Each channel of a pipette needs a cylinder that also carries the disposable tip. Heights are from its lower end.

- Tip: outside 4.75 mm at the end, widening 0.07 mm per mm for 10 mm. A 6.1 mm stripping ring slides round it.
- Piston seal: 4.25 mm lip in a 4 mm bore, which must be parallel from 13.2 to 34.6 mm. The seal enters from above.
- Housing: 6.1 mm hole from 12.4 to 14 mm; seat at 15.2 mm with a 6.4 mm slot; 6.3 mm hole from 33 to 34.2 mm; stop at 41 mm.
- Spring: 6.5 mm inside, 8.1 mm outside, from 16.4 to 31.8 mm. It presses the cylinder onto the seat with 5.5 N, and 10.1 N when a tip has pushed it up 2 mm.

Neighbours stand 9 mm away. Sample vapour, sometimes liquid, gets in. Steam, 121 °C. Any piston must fit any cylinder. 120,000 a year.

Sample vapour, steam and a sliding seal point to PVDF. The outside can be moulded, but a moulded bore needs draft, and that would change the swept volume along the stroke. So the bore is moulded tapered, 3.8 mm at the top and 3.3 mm at the bottom, and then reamed to a parallel 4 mm from 13 to 38.3 mm. Every cylinder then sweeps the same volume.

A flange, 8.1 mm across and 1.2 mm thick, rests on the seat and carries the spring. It leaves 0.9 mm to the next one. Above it the body tapers from 6.34 to 5.84 mm, inside the spring and the upper hole. It ends at 39 mm, 2 mm under the stop.

The mouth flares to 4.5 mm so that the 4.25 mm lip enters unhurt. Below the bore a passage of 2 to 2.3 mm leads to the tip.

The mould parts and is gated at the flange, so no line crosses the cone where the tip seals. The cone's end is rounded by 0.5 mm to find the tip.

The part in build123d (millimetres):

```python
"""Cylinder."""

from build123d import *

BORE = 4
CONE_D, CONE_TAPER, CONE_L = 4.75, 0.07, 10  # tip cone 200
BORE_Z = 13
FLOOR_Z = 14
FLANGE_T = 1.2
CYLINDER_L = 39
COMB_T = 1.2
FLANGE_Z = FLOOR_Z + COMB_T
FOOT_Z = 12.4


def turned(*points, mode=Mode.ADD):
    """Revolves an outline of (radius, height) about z."""
    with BuildSketch(Plane.XZ) as outline:
        Polygon(*points, align=None)
    return revolve(outline.sketch, Axis.Z, mode=mode)


reamed = True

end, flange, r = CONE_D / 2, FLANGE_Z + FLANGE_T, BORE / 2
bore = [(r, CYLINDER_L - 0.7), (r, BORE_Z), (r - 0.05, BORE_Z - 0.5)] if reamed else [(r - 0.1, CYLINDER_L - 1), (r - 0.35, BORE_Z - 0.5)]
with BuildPart() as p:
    turned((1, 0), (end, 0), (end + CONE_TAPER * CONE_L / 2, CONE_L), (2.9, FOOT_Z), (2.93, FLANGE_Z), (4.05, FLANGE_Z), (4.05, flange), (3.17, flange),
           (2.92, CYLINDER_L), (r + 0.25, CYLINDER_L), *bore, (1.15, BORE_Z - 1))
    fillet(p.edges().group_by(Axis.Z)[0].sort_by(SortBy.RADIUS)[-1], 0.5)

result = p.part
```
